For bench tests a flat motor stands upside down on four posts, and this part ties the posts' free ends together. The posts are hexagons, 6 mm across flats, with M4 threads in their ends. They stand on an 84 mm circle about the motor's axis, at 45° and every 90° from there.

A rotor face 64 mm across turns inside the posts, and the engineers want to see and reach it, so keep the middle open to at least 70 mm. Don't go beyond 105 mm outside. If the motor is put down badly, its whole weight, 12 N, may land between two posts. It is used indoors at room temperature and comes off before the motor goes into a machine. 300 a year.

A flat ring does all of this, and laser-cut acrylic sheet needs no tool and no finishing at 300 a year.

The ring is 96 mm outside and 74 mm inside, so it is 11 mm wide and leaves the rotor face in view. Four 4.5 mm holes clear the M4 screws and leave 2.75 mm of material on the inner side.

Thickness follows from the bad landing. Two posts are 59 mm apart. Taken as a simple beam, 12 N in the middle gives 12 x 59 / 4 = 177 N mm. A section 11 x 3 mm then sees 177 / 16.5 = 11 MPa, well below what acrylic breaks at. The curve of the ring adds some twist, which this leaves room for. It is no seat for heavy loads.

The part in CadQuery (millimetres):

```python
"""Stand ring."""

import cadquery as cq

STATOR_D = 96
MOUNT_PCD = 84
STANDOFFS = 4
STANDOFF_FIRST = 45
STAND_ID, STAND_T, STAND_HOLE = 74, 3, 4.5  # a guard for the bench: it bears 80 N between two standoffs

ring = (
    cq.Workplane("XY")
    .circle(STATOR_D / 2)
    .circle(STAND_ID / 2)
    .polarArray(MOUNT_PCD / 2, STANDOFF_FIRST, 360, STANDOFFS)
    .circle(STAND_HOLE / 2)
    .extrude(STAND_T)
)

result = ring
```
